Running on a greased stainless screw, this part drives a guided carriage at 40 mm/s with up to 9.8 N, and has to withstand 35 N, either way; its play along the screw may be 0.1 mm at most. The screw is 3.5 mm outside and 2.5 mm at the root, right-hand, with four 29° Acme starts, 1 mm pitch and crests 0.37 mm wide; the carriage has an 8.4 mm bore with a 0.5 mm chamfer and three M2.5 threads on a 12.7 mm circle, with wafer heads, 4.5 × 0.8 mm, on the motor's side. At the end of travel the part parks flat against an 11 mm round pilot, the stroke leaves 10 mm for its length, and 3,000 are needed a year.

Acetal slides well on steel and moulds cheaply. The thread forms round a loose core that is screwed out after each shot, which gives full flanks on all four starts.

At 9 mm long it keeps about 7.6 mm of full thread between the lead-ins. Under 35 N the flanks see 35 / (4.3 × 7.6) = 1.1 MPa. The thread is 0.1 mm larger in diameter than the screw's, with about 0.06 mm of axial play.

An 8 mm barrel, with 1° of draft, enters the carriage. The 3.2 mm flange has three lobes round the screw holes, 17.2 mm across two of them, where a full disc would take 18.5 mm.

The screw heads would strike the pilot, so they lie in counterbores 0.9 mm deep. These are 4.8 mm wide, and that 0.15 mm of play each way lets the nut find the screw's line before tightening.

CAD program (build123d, mm):

```python
"""Nut."""

from math import radians, tan
from build123d import *

SCREW_D = 3.5
PITCH, STARTS, FLANK = 1, 4, 14.5
LEAD = PITCH * STARTS
THREAD_DEPTH = 0.5
ROOT_D = SCREW_D - 2 * THREAD_DEPTH
NUT_L, NUT_BARREL, NUT_FLANGE = 9, 8, 3.2
LOBES, LOBE_AT, LOBE_R = 3, 4.75, 4.5  # the flange's outline at its widest, 0.3 below the face toward the motor
NUT_EDGE, NUT_NOSE, NUT_ROOT = 0.3, 0.6, 0.4
NUT_PCD, NUT_HOLE = 12.7, 3.2
NUT_SINK_D, NUT_SINK = 4.8, 0.9
NUT_BORE, NUT_MAJOR, NUT_GROOVE = ROOT_D + 0.1, SCREW_D + 0.1, 0.41  # 0.06 of axial play
NUT_MOUTH = 4  # lead-in at both ends
DRAFT = 0.5
DOWN = (Align.CENTER, Align.CENTER, Align.MAX)


def circles_at(part, d, z):
    """The round edges of a diameter at a height."""
    return [e for e in part.edges().filter_by(GeomType.CIRCLE) if abs(2 * e.radius - d) < 0.005 and abs(e.center().Z - z) < 0.005]


def both_sides(points):
    return [(x, -y) for x, y in points] + points[::-1]


def thread_turn(flat_d, flat, open_d):
    """One turn of an Acme groove that starts on +x at z = 0: flat wide at flat_d, and open at open_d."""
    mouth = flat + abs(open_d - flat_d) * tan(radians(FLANK))
    with BuildPart() as groove:
        with BuildLine() as path:
            Helix(LEAD, LEAD, flat_d / 2)
        with BuildSketch(Plane.XZ):
            Polygon(*both_sides([(flat_d / 2, flat / 2), (open_d / 2, mouth / 2)]), align=None)
        sweep(path=path.line, is_frenet=True)
    return groove.part


def nut_blank():
    """The nut without its bore; z = 0 is the flange's face toward the motor."""
    with BuildPart() as nut:
        with BuildSketch(Plane.XY.offset(-NUT_EDGE)) as flange:
            RegularPolygon(LOBE_AT, LOBES, rotation=90)
            offset(amount=LOBE_R)
        extrude(amount=NUT_EDGE - NUT_FLANGE, taper=DRAFT)
        fillet(nut.edges().group_by(Axis.Z)[0], NUT_EDGE)
        extrude(flange.sketch, amount=NUT_EDGE)
        fillet(nut.edges().group_by(Axis.Z)[-1], NUT_EDGE - 0.01)
        with BuildSketch(Plane.XY.offset(-NUT_FLANGE)):
            Circle(NUT_BARREL / 2)
        extrude(amount=NUT_FLANGE - NUT_L, taper=2 * DRAFT)
        fillet(circles_at(nut, NUT_BARREL, -NUT_FLANGE), NUT_ROOT)
        fillet(nut.edges().group_by(Axis.Z)[0], NUT_NOSE)
        with PolarLocations(NUT_PCD / 2, LOBES, 90):
            Cylinder(NUT_HOLE / 2, NUT_FLANGE, align=DOWN, mode=Mode.SUBTRACT)
            Cylinder(NUT_SINK_D / 2, NUT_SINK, align=DOWN, mode=Mode.SUBTRACT)
    return nut.part


groove = NUT_GROOVE

turn = thread_turn(NUT_MAJOR, groove, NUT_BORE - 0.2)
with BuildPart() as nut:
    add(nut_blank())
    Cylinder(NUT_BORE / 2, NUT_L, align=DOWN, rotation=(0, 0, 45), mode=Mode.SUBTRACT)
    with Locations(*[(0, 0, z + PITCH / 2) for z in range(-NUT_L - LEAD - PITCH, 1, PITCH)]):
        add(turn, mode=Mode.SUBTRACT)
    with Locations((0, 0, 0), Location((0, 0, -NUT_L), (180, 0, 0))):
        Cone(NUT_MOUTH / 2 - 1, NUT_MOUTH / 2, 1, align=DOWN, mode=Mode.SUBTRACT)

result = nut.part
```
